- Rear wall panel of a transformer room: it lets cooling air in low down and carries two exhaust fans.
- It fills an opening 1,010 wide and 2,300 high between two wall panels. Behind each side edge they have a lip 40 wide, 31 behind the outer face.
- Datum: lower left corner, seen from outside.
- Four intake units, each a filter under a louvre, 300 × 630, screw on from outside at x 255 and 755, z 557 and 1,433. Screws ±141 and ±304 from each middle; air passes within 266 × 580.
- Fans at x 255 and 755, z 2,133: body 222 square, 2.2 kg, with clips that grip a 2 mm edge.
- Each intake passes 190 m³/h.
- Filters are changed with the transformer live: a 12.5 mm ball must not pass.
- Outdoors; 150 a year.

With a filter off, this sheet is the only guard in front of a live transformer, so the intakes can't be plain windows. Each gets 24 slots of 266 × 12 mm with 12 mm bars between them; a 12.5 mm ball stays out. That still leaves 0.077 m² per intake. At 190 m³/h, or 0.053 m³/s, the air passes at 0.7 m/s.

The panel is 2 mm DC01, which is the edge the fan clips need. The fan openings are 223 mm square, 1 mm more than the body. All the openings are laser-cut, so the pattern needs no tool.

Both sides are folded back 28 mm. These returns stiffen the tall edges and give a face to weld to the neighbouring panels. They stop 3 mm short of the lips behind. The intake screws cut their own thread in 3.8 mm holes, so nobody has to hold a nut inside the room.

CAD program (CadQuery, mm):

```python
"""Louvred wall."""

import cadquery as cq

BOTH = (-1, 1)
PILOT = 3.8
SKID_H = 250
SHEET, EAVE = 2, 2550
WALL_H = EAVE - SKID_H
REBATE = 31
POST_R = 3
TX_BACK = (-355, 655)
VENT_CUT = 223
VENT_Z = 2383
BACK_VENTS = (-250, 250)
DOOR_Z = 1245
LOUVRE_Z = 438
LOUVRE_SCREWS = [(x, z) for x in (-141, 141) for z in (-304, 304)]
LOUVRE_CUT = (266, 580)
WALL_SLOT = 12


def span(limits):
    return limits[1] - limits[0]


def make_louvred_wall():
    """Behind the transformer. Its filters are changed from outside, where the slots bar a finger"""
    width, depth = span(TX_BACK), REBATE - POST_R
    inside = (
        cq.Workplane("XY")
        .box(width - 2 * SHEET, depth - SHEET, WALL_H, centered=False)
        .edges("|Z and <Y")
        .fillet(POST_R)
        .translate((SHEET, SHEET, 0))
    )
    wall = (
        cq.Workplane("XY")
        .box(width, depth, WALL_H, centered=False)
        .edges("|Z and <Y")
        .fillet(POST_R + SHEET)
        .cut(inside)
    )

    for x in BACK_VENTS:
        middle = width / 2 + x
        vent = cq.Workplane("XZ", origin=(middle, 0, VENT_Z - SKID_H)).rect(VENT_CUT, VENT_CUT).extrude(-SHEET)
        wall = wall.cut(vent)
        for s in BOTH:
            louvre = cq.Workplane("XZ", origin=(middle, 0, DOOR_Z + s * LOUVRE_Z - SKID_H))
            slots = (
                louvre.rarray(1, 2 * WALL_SLOT, 1, LOUVRE_CUT[1] // (2 * WALL_SLOT))
                .rect(LOUVRE_CUT[0], WALL_SLOT)
                .extrude(-SHEET)
            )
            screws = louvre.pushPoints(LOUVRE_SCREWS).circle(PILOT / 2).extrude(-SHEET)
            wall = wall.cut(slots).cut(screws)
    return wall


result = make_louvred_wall()
```
